Every transformer needs a rating plate that can still be read after decades in a switch room. It goes on the upright web of a painted steel beam.

Measured from the midpoint between its two fixing holes:
- The holes are tapped M4, 96 apart on a level line. The washers under the screw heads are 9 across.
- A flange lies 38 above; cables run 44 below.
- Brackets leave 128 free on each side.
- Fitters reach past it, so it must have no sharp corners.

300 a year.

Stainless steel 304 needs no coating that could fade or peel, and it outlasts the paint behind it. At 300 a year the blank is laser cut and then tumbled, which takes the burr off the edges.

A blank plate would give nothing to read, so after tumbling the transformer's ratings and serial number are laser engraved into the steel, in letters 3 high and 0.1 deep; print could fade or rub off. Ten lines, 5 apart, take 48 of the plate's height. The program leaves the letters out, because each plate has its own serial number.

The plate is 110 × 60. That puts its upper edge 8 below the flange and its lower edge 14 above the cables, and leaves 87 mm of width for text between the washers.

The two holes are 4.5, on the 96 pitch, with 4.75 of metal outside each. The corners are rounded to 4 so that they don't catch a hand or sleeve. At 1.5 thick the plate stays flat between two screws.

The model, in CadQuery:

```python
"""Nameplate, drawn lying on its back: Y runs up and down the web, and Z out from it."""

import cadquery as cq

CLEAR = {4: 4.5, 6: 6.6, 8: 9, 10: 11, 12: 13.5}
NAMEPLATE_W = 110
NAMEPLATE_H = 60
NAMEPLATE_T = 1.5
NAMEPLATE_R = 4
NAMEPLATE_HOLES = 96

# Ratings and serial number are laser engraved 0.1 deep after tumbling, and aren't drawn
result = (
    cq.Workplane("XY")
    .box(NAMEPLATE_W, NAMEPLATE_H, NAMEPLATE_T, centered=(True, True, False))
    .edges("|Z")
    .fillet(NAMEPLATE_R)
    .faces(">Z")
    .workplane(origin=(0, 0, NAMEPLATE_T))
    .pushPoints([(-NAMEPLATE_HOLES / 2, 0), (NAMEPLATE_HOLES / 2, 0)])
    .hole(CLEAR[4])
)
```
